In a small robot, a power board plugs onto a computer board's pin header and lies parallel above it. Beyond the header's two ends, two posts must hold the computer board down and support the power board.

- Computer board: 1.6 mm thick, 2.8 mm hole. Beneath it is a standoff with an M2.5 thread 4.4 mm deep.
- Power board: underside 13.4 mm above the computer board's top, 1.6 mm thick, 3.2 mm hole. It is pushed on from above and screwed down elsewhere, so here it only needs locating. Nothing may stand out above it.
- The header's plastic bar begins 3.6 mm from the post's axis.
- Fitted from above, where a spanner has no room beside the header.
- 120 a year.

One turned piece can be both screw and spacer. Its lower end is an M2.5 stud, 5 mm long, which passes the board and goes 3.4 mm into the standoff. A 1.9 mm neck under the shoulder lets the thread run out inside the board's thickness, so the shoulder sits flat.

The body is 13.4 mm long and 5 mm across, which leaves 1.1 mm to the header. On top is a 3 mm pip with a chamfer, 1.5 mm high. It finds the power board's hole as the board is pushed on and ends 0.1 mm below its surface.

To turn the post without a spanner, the pip has a 1.5 mm hexagon socket, 2 mm deep, in a hole drilled to 3 mm for the chips. I use free-cutting steel for the slim neck and fine thread, and blacken it against rust.

CAD program (OpenSCAD, mm):

```openscad
// Board post. Screws the computer down; its pip stands in the power board's hole.

$fn = 96;
eps = 0.01;

BOARD_T = 1.6;
COMPUTER_RISE = 5;
POWER_RISE = 20;
BOARD_POST_L = POWER_RISE - COMPUTER_RISE - BOARD_T;
POST_SOCKET = [1.5, 2, 3];  // across flats, depth, drilled depth


// A hexagon socket down from z, in a hole that is drilled deeper for the chips.
module key_socket(size, z) {
    across = size[0];
    depth = size[1];
    drilled = size[2];
    // The hole's facets lie parallel to the hexagon's flats.
    rotate([0, 0, 180 / $fn])
        rod(across, z - drilled, z + eps);
    hexagon(across, z - depth, z + eps);
}


// A solid of revolution about z from its [radius, z] corners.
module lathed(points) {
    rotate_extrude()
        polygon(points);
}


BOARD_POST = [
    [0, -5],
    [0.9, -5],
    [1.25, -4.65],
    [1.25, -1.4],
    [0.95, -1.4],
    [0.95, 0],
    [2.5, 0],
    [2.5, BOARD_POST_L],
    [1.5, BOARD_POST_L],
    [1.5, BOARD_POST_L + 1.2],
    [1.2, BOARD_POST_L + 1.5],
    [0, BOARD_POST_L + 1.5]
];


module hexagon(across, z0, z1) {
    translate([0, 0, z0])
        cylinder(h = z1 - z0, r = across / 2 / cos(30), $fn = 6);
}


module rod(d, z0, z1) {
    translate([0, 0, z0])
        cylinder(h = z1 - z0, d = d);
}


difference() {
    lathed(BOARD_POST);
    key_socket(POST_SOCKET, BOARD_POST[len(BOARD_POST) - 1][1]);
}
```
